A 25 mm pivot pin has to be locked in its support, so that it neither turns nor creeps out. I want a small part that a fitter can remove with one hex key.

With the pin's axis as datum, the pin has a cross slot on its upper side. The slot is 5.6 mm wide, and its flat floor lies 8.5 mm above the axis. It starts 0.3 mm inside the support's outer face. That face is flat, reaches 40 mm above the axis and at least 29 mm to each side up to 35 mm high, and has two M6 threads 22 mm up, 18 mm either side.

The dry bushes can try to turn the pin with about 30 N m. There is hardly any end thrust. The place is dusty but dry. Two per vehicle make 120 a year.

A flat plate that lies on the support and dips into the slot locks both directions at once. It is laser-cut from 4.76 mm S235, tumbled and zinc-plated.

The thickness leaves about 0.8 mm of play in the 5.6 mm slot, so the plate drops in without filing. Its straight lower edge stands 8.7 mm above the axis, 0.2 off the slot's floor. The pin can turn a little over one degree before a corner of its flat meets that edge.

Then 30 N m on a lever of about 9 mm pushes the plate up with 3.3 kN. It acts nearer to one M6, which takes three quarters of it: about 120 N/mm² in shear, even without the grip of the heads.

At 58 x 26 mm with 3 mm corners, it surrounds the 6.6 mm holes with at least 7 mm of steel and stays on the support's face.

The part in OpenSCAD (millimetres):

```openscad
// Keeper.

$fn = 96;

eps = 0.01;

bracket_t = 4.76;
clear_m6 = 6.6;  // clearance hole, ISO 273
pin_d = 25;
keeper_deep = 4;
keeper_holes = [[-18, 22], [18, 22]];
keeper_size = [58, 26];
corner_r = 3;

module rounded_rectangle(size, r) {
    offset(r = r)
        square([size.x - 2 * r, size.y - 2 * r], center = true);
}

module holes(d, h, spots = [[0, 0]]) {
    for (p = spots)
        translate([p.x, p.y, -eps])
            cylinder(d = d, h = h + 2 * eps);
}

module keeper() {
    difference() {
        translate([0, pin_d / 2 - keeper_deep + 0.2 + keeper_size.y / 2, 0])
            linear_extrude(height = bracket_t)
                rounded_rectangle(keeper_size, corner_r);
        holes(clear_m6, bracket_t, keeper_holes);
    }
}

keeper();
```
